- 120 a year, two on each wheeled stand.
- Job: swings a sprung rubber pad down to the floor to park the stand.
- Datum: the rocker shaft's axis, 62 mm above the floor and 64 mm under the frame. Shaft 25 mm, driven by an 8 mm cross pin.
- Pad stem: 12 mm, in a bush 16 mm outside and 25 mm long, 110 mm from the axis. The spring's seat lies 8 mm below the axis when locked.
- Pad load: 425 N upward, and up to 255 N of friction at the floor.
- One arm of the two also carries a hardened cam: flat foot 2 mm above the axis, M5 threads at 46 and 58 mm, screwed from below.
- The same arm takes a lifting spring, 16 mm outside, 45 mm behind the axis.
- Movement: 7.8 degrees. Wet floors.

Only one arm needs the cam and the lifting spring, but I give both arms those features: one part number, one jig, and the fitters can't mix them up.

I mill it from 25 mm 6061 plate. That thickness leaves 4.5 mm of wall on each side of the 16 mm pad bush and gives the shaft a 25 mm seat. The profile is cut in one setting; the pin, pad and screw holes follow in a jig.

The weakest section is the 11 mm deep neck beside the pad's boss. The pad gives 425 N x 19 mm = 8.1 N m there and floor friction 255 N x 59 mm = 15 N m. Over 25 x 11² / 6 = 504 mm³ that is about 46 MPa, far below yield.

The tail is drawn turned by 7.8 degrees, so its spring pocket lies level when the pads are up. The pocket is 17 mm wide for the 16 mm spring.

CAD program (FreeCAD, mm):

```python
"""Rocker arm."""

import math
import FreeCAD as App
import Part
from FreeCAD import Vector

CLEAR = {2.5: 2.9, 3: 3.4, 4: 4.5, 5: 5.5, 6: 6.6, 8: 9, 10: 11, 12: 13.5}
PLAY = 0.05  # added to the arm's bore, for a slip fit on the shaft
CAM_FOOT = 2
ROCKER_Z = 62
ROCKER_D = 25
ROCKER_W = 25
ROCKER_HUB = 20
PAD_X = 110
PAD_CLEAR = 11
PAD_PRESS = 4
PAD_SEAT = -8
PAD_GUIDE = 25
TAIL_X = -45
TAIL_SEAT = 70

BACK = Vector(0, -1, 0)


def outline(points, radii):
    """A face through points in xy, each corner rounded by its radius."""
    arcs = []
    for before, corner, after, r in zip(points[-1:] + points, points, points[1:] + points[:1], radii):
        a, b = (before - corner).normalize(), (after - corner).normalize()
        half = a.getAngle(b) / 2
        start = corner + a * (r / math.tan(half))
        middle = corner + (a + b).normalize() * (r / math.sin(half) - r)
        end = corner + b * (r / math.tan(half))
        arcs.append((start, middle, end))
    edges = []
    for arc, following in zip(arcs, arcs[1:] + arcs[:1]):
        edges.append(Part.Arc(*arc).toShape())
        edges.append(Part.LineSegment(arc[2], following[0]).toShape())
    return Part.Face(Part.Wire(edges))


def drill(place, d, depth, direction=BACK):
    return Part.makeCylinder(d / 2, depth, place, direction)


ROCKER_TURN = math.degrees(math.asin((PAD_CLEAR + PAD_PRESS) / PAD_X))
CAM_SCREWS = [(46, CAM_FOOT), (58, CAM_FOOT)]

r, free, top = ROCKER_HUB, App.Rotation(Vector(0, 0, 1), -ROCKER_TURN), PAD_SEAT + PAD_GUIDE

tail = [free.multVec(Vector(x, y, 0)) for x, y in ((TAIL_X + 13, 14), (TAIL_X - 13, 14), (TAIL_X - 13, 0))]
corners = [(-16, -r), (PAD_X - 36, -r), (PAD_X - 18, PAD_SEAT), (PAD_X + 16, PAD_SEAT), (PAD_X + 16, top), (PAD_X - 16, top), (PAD_X - 16, CAM_FOOT),
           (30, CAM_FOOT), (15, r), (-15, r)]
corners = [Vector(x, y, 0) for x, y in corners] + tail
profile = outline(corners, [16, 10, 6, 2, 2, 2, 5, 10, 10, 6, 6, 2, 4])
arm = profile.translated(Vector(0, 0, -ROCKER_W / 2)).extrude(Vector(0, 0, ROCKER_W))

bore = ROCKER_D + PLAY
holes = [
    Part.makeCylinder(bore / 2, ROCKER_W - 0.5, Vector(0, 0, -ROCKER_W / 2)),
    Part.makeCone(bore / 2, (bore + 1) / 2, 0.5, Vector(0, 0, ROCKER_W / 2 - 0.5)),
    drill(Vector(0, r, 0), 8, 2 * r),
    drill(Vector(PAD_X, top, 0), 16, PAD_GUIDE),
]
holes += [drill(Vector(x, y, 0), CLEAR[5], CAM_FOOT + r) for x, y in CAM_SCREWS]
holes.append(drill(free.multVec(Vector(TAIL_X, 14, 0)), 17, ROCKER_Z + 14 - TAIL_SEAT, free.multVec(BACK)))

result = arm
for hole in holes:
    result = result.cut(hole)
Part.show(result)
```
